Three vacuum cups lift cartons under a robot's wrist, each below its own ejector block; this part spreads them out. Measure from the centre of the stem that carries it, with x along the row of cups.

The cups hang at x −210, 0 and 210. Their ejectors are 28 mm wide and each takes two M4 screws: at −192 and −166, at −44 and −18, and at 166 and 192. The outer blocks reach x ±228, and the middle one covers the stem from −52 to 18. The stem is 28 mm across, with two M6 threads at x ±7.5 and two 4 mm dowels at y ±7.

The worst case to allow for is the carton's whole pull of 104 N at an end cup. The part counts against a 6 kg payload, so it should be light. It works indoors in carton dust. Yearly need: 400.

A straight row of cups needs no more than a straight bar. I saw it from 6063-T6 extrusion, 30 × 20 mm and 470 mm long, so it ends 7 mm beyond the outer ejectors. A groove 8 mm high and 5 mm deep along each side saves weight near mid-height, where it costs little stiffness. The bar weighs 520 mm² × 470 mm × 2.7 g/cm³ = 0.66 kg.

The weakest section is at the stem screws. There the end load gives 104 N × 0.2025 m = 21 N m, and over about 1290 mm³ this is 16 MPa. The end sags about 0.2 mm.

The middle ejector sits right over the stem screws, so their heads are sunk 7 mm and the block lies flat. That block must come off before the bar does. Two dowel holes, reamed 0.03 mm over size, bring the bar back to the same angle. Six M4 threads, 12 mm deep, hold the ejectors.

CAD program (CadQuery, mm):

```python
"""Gripper bar. z = 0 is the stem's other end, on the robot's flange, 42 mm from the bar; z points toward the cups, which is down in use."""

import math
import cadquery as cq

REAM = 0.03  # a reamer so much under or over size holds a dowel fast, or lets it slide
POINT = 140  # drill point
PITCH = {3: 0.5, 4: 0.7, 5: 0.8, 6: 1, 8: 1.25, 10: 1.5, 12: 1.75, 16: 2}
CORE = {3: 2.5, 4: 3.3, 5: 4.2, 6: 5, 8: 6.8, 10: 8.5, 12: 10.2, 16: 14}
CLEAR = {3: 3.4, 4: 4.5, 5: 5.5, 6: 6.6, 8: 9, 10: 11, 16: 18}


def holes(plane, places, d, depth, drill, drill_depth):
    """Tapped or reamed holes, with the deeper drilled hole and its point below."""
    tip = drill_depth + drill / 2 / math.tan(math.radians(POINT / 2))
    tool = (
        cq.Workplane("XZ")
        .polyline([
            (0, 0.5), (d / 2, 0.5), (d / 2, -depth), (drill / 2, -depth),
            (drill / 2, -drill_depth), (0, -tip),
        ])
        .close()
        .revolve(360, (0, 0), (0, 1))
        .val()
    )
    return cq.Workplane(plane).pushPoints(places).eachpoint(lambda loc: tool.moved(loc), True)


def tapped(plane, places, d, depth):
    return holes(plane, places, d, depth, CORE[d], depth + 2 * PITCH[d])


def reamed(plane, places, d, depth):
    return holes(plane, places, d, depth, round(d - 0.2, 1), depth + 1)


STEM_LENGTH = 42
BAR = (470, 30, 20)
GROOVE = (5, 8)  # depth and width of the groove along each side
CUP_PITCH = 210
CUPS_AT = (-CUP_PITCH, 0, CUP_PITCH)
EJECTOR_SCREWS = (-44, -18)
BAR_SCREWS, BAR_DOWELS = [(-7.5, 0), (7.5, 0)], [(0, -7), (0, 7)]
EJECTOR_THREADS = [(x - s if x < 0 else x + s, 0) for x in CUPS_AT for s in EJECTOR_SCREWS]  # the end ones lie inboard of their cups

MIDDLE = STEM_LENGTH + BAR[2] / 2
TOP = cq.Plane((0, 0, STEM_LENGTH + BAR[2]), (1, 0, 0), (0, 0, 1))
BOTTOM = cq.Plane((0, 0, STEM_LENGTH), (1, 0, 0), (0, 0, -1))

# bar with a groove along each side
grooves = (
    cq.Workplane("XY", origin=(0, 0, MIDDLE))
    .pushPoints([(0, -BAR[1] / 2), (0, BAR[1] / 2)])
    .box(BAR[0] + 2, 2 * GROOVE[0], GROOVE[1])
)
bar = cq.Workplane("XY", origin=(0, 0, MIDDLE)).box(*BAR).cut(grooves)

# outer corners, groove roots, groove lips
bar = bar.edges("|X and (>Z or <Z)").fillet(1)
bar = bar.edges("|X").filter(lambda e: abs(e.Center().y) < 11).fillet(1)
bar = (
    bar.edges("|X")
    .filter(lambda e: abs(e.Center().y) > 14.9 and abs(e.Center().z - MIDDLE) < 5)
    .fillet(0.5)
)

# stem screws
bar = (
    bar.faces(">Z")
    .workplane(origin=(0, 0, 0))
    .pushPoints(BAR_SCREWS)
    .cboreHole(CLEAR[6], 11, 7)
)

# dowels
bar = bar.cut(reamed(BOTTOM, BAR_DOWELS, 4 + REAM, 4.5))

# ejector threads
bar = bar.cut(tapped(TOP, EJECTOR_THREADS, 4, 12))

result = bar
```
